- Removable cover in the side of a driverless cart; the charger is plugged in through it.
- Datum: the middle of the wall opening, which is 166 mm long and 92 mm high.
- The wall has four M5 threads, 198 mm apart along the cart and 78 mm apart in height, centred on the datum.
- The charging socket sits behind the datum, its face flush with the wall's outside. The plug is 37 mm long and 16 mm high and enters square to the wall.
- The flat of the wall ends 79 mm above the datum.
- The plug is pushed in by hand daily, often slightly off line.
- Indoors, at shin height, where feet and boxes knock it.
- 120 a year, without press tools. The edge-rounding drum takes pieces up to 300 mm long.

A flat plate does this job, so nothing is folded. I laser cut it from 2 mm DC01, stiff enough for knocks between four screws.

At 232 x 122 mm it overlaps the opening by 33 mm at each end and 15 mm above and below, which covers the screw line. Its top edge is 61 mm above the datum, well inside the flat of the wall. The four holes are 5.5 mm for the M5 screws, and the outer corners have a 3 mm radius.

The slot is 41 x 20 mm with 1.5 mm corners. That leaves 2 mm all round the plug, so a hand can find the socket without scraping the paint, yet the gap stays small. The plate is under 300 mm long, so the drum rounds its edges before powder coating.

The model, in FreeCAD:

```python
"""Charge hatch."""

import FreeCAD as App
import Part
from FreeCAD import Vector

COVER = 2
SHORT_BAY = (657, 232)
HATCH_HEIGHT = 122
HATCH_SCREWS = 78
SCREW_INSET = 17
CHARGE_SLOT, CHARGE_SLOT_ROUND = (41, 20), 1.5  # 2 mm all round the charger's plug


def rounded_plate(length, width, radius):
    plate = Part.makeBox(length, width, COVER, Vector(-length / 2, -width / 2, 0))
    corners = [e for e in plate.Edges if abs(e.CenterOfMass.z - COVER / 2) < 1e-6]
    return plate.makeFillet(radius, corners)


def cover(length, width, screws):
    panel = rounded_plate(length, width, 3)
    for x in (-(length / 2 - SCREW_INSET), length / 2 - SCREW_INSET):
        for y in (-screws / 2, screws / 2):
            panel = panel.cut(Part.makeCylinder(5.5 / 2, COVER, Vector(x, y, 0)))
    return panel


hatch = cover(SHORT_BAY[1], HATCH_HEIGHT, HATCH_SCREWS)
hatch = hatch.cut(rounded_plate(*CHARGE_SLOT, CHARGE_SLOT_ROUND))

result = hatch
Part.show(result)
```
